- Fills the spaces round the magnets of a linear motor's track and supports the thin sheet that covers them.
- Datum: middle of the steel back plate's top face, x along the track. The plate is 714 mm long, its top edges have a 0.3 mm chamfer, and plates butt end to end, steel to steel.
- 28 magnets, 22.5 (x) x 135 x 4.9 mm, stand at 25.5 mm pitch, centred on the datum. They are already glued down; their tops are at z = 4.95.
- The cover is 0.2 mm sheet. Its underside lies at z = 5.0, with 0.05 mm of glue over the magnets. Its folded edges are 138.6 mm apart inside, with an inner corner radius of 0.3 mm.
- The magnets hold themselves; this part carries only the cover.
- It lies in an alternating field, so it must be neither magnetic nor conductive.
- The magnets may not pass 60 °C during assembly.
- 2,000 a year.

A loose moulded grid would need play round 28 magnets and leave gaps under the cover. Epoxy potted in place fits each magnet as it lies, bonds itself and doesn't conduct. It must cure at 60 °C or less.

The block is 713.7 x 138 mm at its foot and 5.0 mm high, so it supports the cover and leaves the 0.05 mm for glue over the magnets. Resin poured to that height would flood their bare tops, so 0.05 mm tape covers them during the pour and is peeled off afterwards. Ribs of 3 mm fill the spaces between magnets, and 1.5 mm walls run along their ends.

The foot leaves 0.3 mm to each folded edge of the cover, which also keeps the top edge out of the cover's inner radius. All four sides lean in by 1°, which frees the potting frame. Each end stops 0.15 mm short of the plate, so that neighbouring tracks meet on steel and not on resin. There the foot overhangs the plate's chamfer by 0.15 mm, so the potting frame needs a soft lip that closes on the chamfer; else resin runs down the plate's end.

CAD program (FreeCAD, mm):

```python
"""Wide gap filler."""

import math

import FreeCAD as App
import Part
from FreeCAD import Vector

WIDE, NARROW = UNITS = (0, 1)
TRACK_L = (714, 450)
POLE_PITCH = (25.5, 15)
MAGNET_L = (22.5, 12)  # matched to the teeth of the motor's moving core, against cogging
MAGNET_W = (135, 30)
MAGNET_T = (4.9, 3.9)  # ground within 0.05
MAGNET_BOND = 0.05  # glue with spacer beads, under each magnet and between it and the cover
COVER_W = (139, 34)
COVER_T = 0.2
COVER_PLAY = 0.3  # between the cover's folded edges and the filler
END_BACK = 0.15  # cover and filler stop short of the plate's ends, so that tracks butt steel to steel
FILLER_DRAFT = 1
FILLER_T = [MAGNET_T[u] + 2 * MAGNET_BOND for u in UNITS]
POLES = [round(TRACK_L[u] / POLE_PITCH[u]) for u in UNITS]
COVER_L = [TRACK_L[u] - 2 * END_BACK for u in UNITS]
FILLER_W = [COVER_W[u] - 2 * (COVER_T + COVER_PLAY) for u in UNITS]


def filler_hull(u):
    x, y = COVER_L[u] / 2, FILLER_W[u] / 2
    inset = FILLER_T[u] * math.tan(math.radians(FILLER_DRAFT))
    # a wedge narrows along y: turn it upright
    hull = Part.makeWedge(-x, 0, -y, -y + inset, -x + inset,
                          x, FILLER_T[u], y, y - inset, x - inset)
    hull.rotate(Vector(0, 0, 0), Vector(1, 0, 0), 90)
    return hull


u = WIDE

pockets = []
for i in range(POLES[u]):
    x = (i - (POLES[u] - 1) / 2) * POLE_PITCH[u]
    corner = Vector(x - MAGNET_L[u] / 2, -MAGNET_W[u] / 2, 0)
    pockets.append(Part.makeBox(MAGNET_L[u], MAGNET_W[u], FILLER_T[u], corner))

filler = filler_hull(u).cut(pockets)

result = filler
Part.show(result)
```
